A round cover for the right side of a humanoid's knee; it moves with the shank. Datum: the knee axis in the leg's middle plane, x forward, y left, z up.

- The knee's motor, Ø88 about the axis, ends at y −55. It belongs to the thigh and turns 141° against this cover.
- The thigh's cover leaves a round hollow of R55.5. Beyond that it reaches out to y −55, and through the whole bend it keeps out of the sector from −100° to −28°, counted as below.
- The calf's cover is cut away round the disc, to about 60 below the axis and 70 ahead of it. That gap must look closed.
- The only fixing is the shin beam's side at y −9, with M3 threads at x 20.5 and 35.5, z −71, and at x 51, z −68. They must be reachable from outside before the calf's cover goes on.
- Under these threads the rod end of an ankle drive, R11, swings about x 46, z −88 at y −29. Its top is at z −77.
- The motor's cable keeps out of the sector from −130° to 35°, counted upward from straight ahead.
- 80 a year, visible.

The disc has to float outside the motor, yet its fixing lies almost 50 further in. Powder-printed PA12 lets me make disc, filler plate and a long foot in one piece, which is then painted.

The disc has R53, leaving 2.5 to the thigh's hollow. Its inner face lies at y −57.8, so it clears the motor's end by 2.7. A plate 1.8 thick runs on below and in front of it and closes the calf's gap.

The foot is a hollow box, 52 by 26.5 with 2 mm walls. It is much stiffer than three bare posts, for about 13 cm³ more material. Its underside, at z −75.5, clears the ankle drive's rod end by 1.5. In it stand three bosses of Ø9, with holes for a long hex key.

So far from its foot the disc would flutter. A rib 3 thick and 16 deep stiffens it, curving round the motor with 4.5 to spare and staying in the sector that the cable never enters. A short straight rib ties it to the foot.

The model, in FreeCAD:

```python
"""Knee disc right. The disc with the dark plate that fills the calf's cut. Its foot is a box that reaches in to the shin beam."""

import math
import FreeCAD as App
import Part
from FreeCAD import Vector

RIGHT = -1
Y = Vector(0, 1, 0)


def rod(at, way, d, length):
    """A cylinder from a point, for a boss or a hole."""
    return Part.makeCylinder(d / 2, length, at, way)


def outline(y, circles):
    """The face inside a belt laid anticlockwise round circles (x, z, radius)."""
    spot = lambda c, angle: Vector(c[0] + c[2] * math.cos(angle), y, c[1] + c[2] * math.sin(angle))
    pairs = list(zip(circles, circles[1:] + circles[:1]))
    normals = [math.atan2(b[1] - a[1], b[0] - a[0]) - math.acos((a[2] - b[2]) / math.dist(a[:2], b[:2])) for a, b in pairs]
    edges = []
    for (a, b), before, after in zip(pairs, normals[-1:] + normals[:-1], normals):
        turn = (after - before) % math.tau
        edges.append(Part.Arc(spot(a, before), spot(a, before + turn / 2), spot(a, after)).toShape())
        edges.append(Part.LineSegment(spot(a, after), spot(b, after)).toShape())
    return Part.Face(Part.Wire(edges))


def slab(span, circles):
    """Extrudes an outline along y between two limits."""
    return outline(min(span), circles).extrude(Y * (max(span) - min(span)))


def pad(u, v, r):
    """The corners of a rounded rectangle between pairs of limits."""
    (u0, u1), (v0, v1) = sorted(u), sorted(v)
    return [(u0 + r, v0 + r, r), (u1 - r, v0 + r, r), (u1 - r, v1 - r, r), (u0 + r, v1 - r, r)]


def polar(r, angle):
    """A point in the XZ plane, by radius and degrees."""
    return Vector(r * math.cos(math.radians(angle)), 0, r * math.sin(math.radians(angle)))


def slot_arc(r, width, start, end):
    """The face of a round-ended slot along an arc about the origin, in the XZ plane."""
    half, middle = width / 2, (start + end) / 2
    return Part.Face(Part.Wire([
        Part.Arc(polar(r + half, start), polar(r + half, middle), polar(r + half, end)).toShape(),
        Part.Arc(polar(r + half, end), polar(r, end) + polar(half, end + 90), polar(r - half, end)).toShape(),
        Part.Arc(polar(r - half, end), polar(r - half, middle), polar(r - half, start)).toShape(),
        Part.Arc(polar(r - half, start), polar(r, start) + polar(half, start - 90), polar(r + half, start)).toShape(),
    ]))


PILOT_CLEAR = 3.4
FIX_FLOOR = 2.3
FIX_BOSS = 9
FIX_SINK = 6.2
WALL = 2

KNEE_OUT = 46
KNEE_R = 53
KNEE_Y = 62
SHIN_Y = 9
DISC_FOOT = ((4, 56), (-75.5, -49))  # by which a knee disc is screwed on, under the calf
DISC_RIB, DISC_RIB_ARC = (3, 16), (-130, 35)  # it runs from the right disc's foot round the knee's motor, where the cable never comes
DISC_FIXES = [(Vector(x, -SHIN_Y, z), -Y) for x, z in ((20.5, -71), (35.5, -71), (51, -68))]


def disc_face(s):
    """Where the knee disc's inner face lies."""
    return s * (KNEE_OUT + 10 + 1.8)


s = RIGHT
face = disc_face(s)

disc = Part.makeCylinder(KNEE_R, KNEE_Y - abs(face), Vector(0, -KNEE_Y, 0), Y)
disc = disc.makeChamfer(2, [e for e in disc.Edges if abs(e.CenterOfMass.y + KNEE_Y) < 0.01])
plate = slab((face, face + s * 1.8), [(0, 0, KNEE_R - 3), (-44, -49, 4), (-9, -54, 5), (46, -46, 17), (58.5, -30, 10), (62, -10, 7)])

# the foot is hollow but for the screws' bosses
seat = -SHIN_Y
foot = slab((seat, face + s * 1.8), pad(*DISC_FOOT, 5))
hollow = slab((seat, face), pad(*[(low + WALL, high - WALL) for low, high in DISC_FOOT], 5 - WALL))
for at, out in DISC_FIXES:
    hollow = hollow.cut(rod(at, out, FIX_BOSS, abs(face - seat) + 1))
foot = foot.cut(hollow)

rib = slot_arc(KNEE_R - DISC_RIB[0], DISC_RIB[0], *DISC_RIB_ARC).extrude(Y * DISC_RIB[1])
rib.translate(Vector(0, face, 0))
link = Part.makeBox(DISC_RIB[0], DISC_RIB[1], 30, Vector(KNEE_R - 6.5 - DISC_RIB[0] / 2, face, DISC_FOOT[1][1] - 1))

disc = disc.fuse(plate).removeSplitter()
disc = disc.fuse(foot).removeSplitter()
disc = disc.fuse(rib.fuse(link).removeSplitter()).removeSplitter()

for at, out in DISC_FIXES:
    disc = disc.cut(rod(at - out, out, PILOT_CLEAR, 5))
    disc = disc.cut(rod(at + out * FIX_FLOOR, out, FIX_SINK, 130))

result = disc.removeSplitter()
Part.show(result)
```
